One of two filler lids on a drone's spray tank also lets the tank breathe. Datum: the middle of the filler ring, x toward the hinge, z up.
- Ring: 208 x 134 mm, top at z 6. Its foam seal, 202 x 128 mm over the outside and 5 wide, stands to z 8 and wants 1.5 mm of squeeze all round.
- Hinge: a 3 mm pin at x 110.5, z 9, fixed in six ring knuckles, 4.3 mm wide, at y ±4.7, ±14.1 and ±23.5.
- A catch 38 mm wide swings on a 3 mm pin at x -110.5, z 12; that pin is fixed in the lid.
- A strainer basket below leaves 158 x 78 mm free at its top.
- A rubber valve, 12 mm across with a 2.5 mm stem for a 2.5 mm wall, keeps the tank within 10 mbar. A soft cap with a 28 mm plug shelters it.
- Opened by finger; chemicals and sun; 2,000 a year.

The lid is held only at its two ends, so its long sides would lift off the seal. Stiffness there decides the shape. At 10 mbar the tank pushes up with about 25 N, besides the seal's own push.

It is injection moulded in PP, which resists the chemicals, with a 2.5 mm wall and parted at its rim. Two grooves, 160 x 37 mm and 6 deep, fold the top. Under it, two ribs 2 mm thick run lengthwise down to z -10, inside the basket. A rib 1.7 mm wide ends at z 6.5 and presses the seal by 1.5 mm.

A raised platform at z 24 carries the venting. It has a 28 mm bore for the cap's plug and, beside it, a sunk seat for the valve: one hole for the stem and one each side for air. A shallow groove leads the air out from under the cap.

Seven knuckles, drilled 3.2 mm, turn on the hinge pin. The catch's two ears are drilled 3.0 mm and grip theirs.

CAD program (CadQuery, mm):

```python
"""Vent lid."""

import math
import cadquery as cq

DRAFT, FINE_DRAFT = 1, 0.6
COVER_WALL = 2.5
LID = (212, 138, 36)
RING_T = 3
LID_LOW = 6.3
LID_TOP = 18
SEAL_GROOVE = (202, 128, 31)
SEAL_T = 5
LID_HINGE, CATCH_PIVOT, CATCH_W, WIRE_D = (110.5, 9), (-110.5, 12), 38, 3
GROOVE, GROOVE_Y, GROOVE_DEPTH, VENT_X, VENT_D, VENT_L = (160, 37, 8), 24, 6, -6, 28, 8
VALVE_X, VALVE_D, VALVE_HOLE, VALVE_PITCH = VENT_X + 23.5, 12, 2.5, 3.7  # lets air in as the tank empties, and out as it warms
LID_LEDGES, LID_DIMPLE = ((-26, -6, 4), (-10, 26, 7)), -94  # on the inboard edge: from, to and height
LID_RIB, LID_RIB_Y, LID_RIB_LOW = (140, 2), 31, -10  # they keep the long sides on the seal
SIDES = (-1, 1)


def pairs(x, y):
    """(x, y) and its twin across the middle plane."""
    return [(x, side * y) for side in SIDES]


def symmetric(half):
    return [(x, -y) for x, y in half] + half[::-1]


def outline(points, radius):
    return cq.Sketch().polygon([*points, points[0]]).vertices().fillet(radius)


def panel(length, width, radius=0):
    sketch = cq.Sketch().rect(length, width)
    return sketch.vertices().fillet(radius) if radius else sketch


def inset(size, by):
    """A rounded rectangle made smaller all round."""
    return panel(size[0] - 2 * by, size[1] - 2 * by, size[2] - by)


def draw(sketch, start, end, draft=DRAFT, at=((0, 0),)):
    """Extrudes a sketch from height start to end at each point, narrowing by the draft."""
    solid = cq.Workplane("XY").placeSketch(sketch).extrude(abs(end - start), taper=draft)
    if end < start:
        solid = solid.mirror("XY")
    shape = solid.val()
    return (
        cq.Workplane("XY", origin=(0, 0, start))
        .pushPoints(list(at))
        .eachpoint(lambda loc: shape.moved(loc), True)
    )


def peg(d, start, end, x, draft):
    """A round boss or hole on the middle plane, d across at start, going down to end."""
    length = start - end
    far = d / 2 - length * math.tan(math.radians(draft))
    cone = cq.Solid.makeCone(d / 2, far, length, cq.Vector(x, 0, start), cq.Vector(0, 0, -1))
    return cq.Workplane(obj=cone)


KNUCKLE_PITCH = 4.7
KNUCKLE_W = 4.3
LID_KNUCKLES = [k * KNUCKLE_PITCH for k in range(-6, 7, 2)]
LID_HOLES = [
    (LID_HINGE, LID_KNUCKLES[-1] + KNUCKLE_W / 2, WIRE_D + 0.2, 31),
    (CATCH_PIVOT, CATCH_W / 2 + 5.5, WIRE_D, 7),
]
VENT_PLAN = [(-42, 14), (-20, 30), (28, 27), (42, 12)]
VENT_TOP = LID_TOP + 6

wall, grooves = COVER_WALL, [(0, -GROOVE_Y), (0, GROOVE_Y)]

cover = draw(panel(*LID), LID_LOW, LID_TOP, 2).faces(">Z").edges().fillet(2)
cover = cover.cut(draw(inset(LID, wall), LID_LOW, LID_TOP - wall, 2))

# rib that presses the seal
seal_rib = draw(inset(SEAL_GROOVE, 1.5), LID_TOP - wall, RING_T + SEAL_T - 1.5).cut(
    draw(inset(SEAL_GROOVE, 3.2), RING_T + SEAL_T - 1.5, LID_TOP - wall)
)
cover = cover.union(seal_rib)

groove_wall = panel(GROOVE[0] + wall, GROOVE[1] + wall, GROOVE[2] + 1.5)
cover = (
    cover
    .union(draw(groove_wall, LID_TOP - wall, LID_TOP - GROOVE_DEPTH - wall, 25, grooves))
    .cut(draw(panel(*GROOVE), LID_TOP, LID_TOP - GROOVE_DEPTH, 25, grooves))
    .union(draw(panel(*LID_RIB), LID_TOP - GROOVE_DEPTH - 1, LID_RIB_LOW, FINE_DRAFT, pairs(0, LID_RIB_Y)))
)

knuckles = [(LID_HINGE[0] - 1.7, y) for y in LID_KNUCKLES]
catches = pairs(CATCH_PIVOT[0] + 1.3, CATCH_W / 2 + 3)
cover = (
    cover
    .union(draw(panel(10.5, KNUCKLE_W, 1), LID_LOW, LID_TOP - 4, at=knuckles))
    .union(draw(panel(11, 5, 1.5), LID_LOW, LID_TOP - 1.5, at=catches))
)

for x0, x1, high in LID_LEDGES:
    y0, y1 = -(LID[1] / 2 + high / 5), -(LID[1] / 2 - 1.5)
    middle = ((x0 + x1) / 2, (y0 + y1) / 2)
    cover = cover.union(draw(panel(x1 - x0, y1 - y0), LID_LOW, LID_LOW + high, 3, [middle]))

cover = cover.cut(peg(3, LID_TOP, LID_TOP - 0.6, LID_DIMPLE, 20))

vent_outside = outline(symmetric([(VENT_X + 0.85 * x, 0.85 * y) for x, y in VENT_PLAN]), 5)
vent_inside = outline(symmetric([(VENT_X + 0.77 * x, 0.74 * y) for x, y in VENT_PLAN]), 4)
cover = (
    cover
    .union(draw(vent_outside, LID_TOP - GROOVE_DEPTH - 1, VENT_TOP, 4))
    .cut(draw(vent_inside, LID_TOP - GROOVE_DEPTH - 4, VENT_TOP - wall, 4))
    .union(peg(VENT_D + 4, VENT_TOP - 1, VENT_TOP - VENT_L, VENT_X, DRAFT))
)

# the valve's seat, in a well that is open under the cap
valve_holes = (
    cq.Workplane("XY", origin=(VALVE_X, 0, VENT_TOP - 2 * wall))
    .pushPoints([(0, k * VALVE_PITCH) for k in (-1, 0, 1)])
    .circle(VALVE_HOLE / 2)
    .extrude(wall)
)
cover = (
    cover
    .union(draw(panel(19, VALVE_D + 3), VENT_TOP - 1, VENT_TOP - 2 * wall, at=[(VALVE_X, 0)]))
    .cut(peg(VALVE_D - 1, VENT_TOP, VENT_TOP - wall, VALVE_X, DRAFT))
    .cut(draw(panel(15, 6), VENT_TOP, VENT_TOP - 1.5, at=[(VALVE_X + 7.5, 0)]))
    .cut(valve_holes)
    .cut(peg(VENT_D, VENT_TOP, VENT_TOP - VENT_L, VENT_X, -0.5))
)

for (x, z), y, d, depth in LID_HOLES:
    hole = (
        cq.Workplane("XY", origin=(x, 0, z))
        .polyline([(0, -y), (d / 2, -y), (d / 2, depth - y), (0, depth + 0.3 * d - y)])
        .close()
        .revolve(360, (0, 0, 0), (0, 1, 0))
    )
    cover = cover.cut(hole).cut(hole.mirror("XZ"))

result = cover
```
